Two thin half-disc flaps of 77.5 mm radius shut a round air duct, and this part is the seat they close on. Take the flaps' upstream face as datum. The seat lives in a shallow groove inside the sheet-metal duct body: the floor is at 80.5 mm radius, and its upstream flank starts about 9 mm from the datum and slopes in to the body's inner radius of 79 mm. A seam steps the floor inward by 0.55 mm at one place. Springs press each flap's tip with less than 0.1 N, and wind adds up to 300 Pa. The flaps can drop 0.9 mm and must still overlap the seat by 2 mm, while an opening of at least 145 mm stays free for the air. It meets moist air from -20 to 60 °C. The maker needs 20,000 a year and moulds no rubber.

With less than 0.1 N at a flap's tip, the seat must yield almost by itself, so I use closed-cell EPDM sponge. It also bridges the 0.55 mm seam step, and it bears moisture and 60 °C.

A moulded ring is out, so the seal is a plain strip, cut on a steel-rule die from self-adhesive sheet and laid into the groove with one butt joint. The ends are stretched or packed until they meet.

The section is 9.5 mm wide and 6 mm thick. The width spans from the flaps' face to the groove's flank, which backs the sponge's outer corner when wind pushes on the flaps, and it gives the glue a broad face. The thickness brings the inner edge to 74.5 mm radius. That overlaps the flaps by 3.0 mm, or 2.1 mm when they have dropped, and leaves a 149 mm opening.

The part in CadQuery (millimetres):

```python
"""Seal."""

from math import degrees
import cadquery as cq

SPIGOT_D = 159
WALL = 0.5
BEAD_H = 1.5
RADIUS = SPIGOT_D / 2
SEAL_W, SEAL_T = 9.5, 6
SEAL_BUTT = 0.05  # a hair is left between the ends
SEAL_R = RADIUS + BEAD_H - WALL
SEAL_ARC = 360 - degrees(SEAL_BUTT / SEAL_R)

result = (
    cq.Workplane("XY")
    .moveTo(SEAL_R - SEAL_T / 2, SEAL_W / 2)
    .rect(SEAL_T, SEAL_W)
    .revolve(SEAL_ARC, (0, 0, 0), (0, 1, 0))
)
```
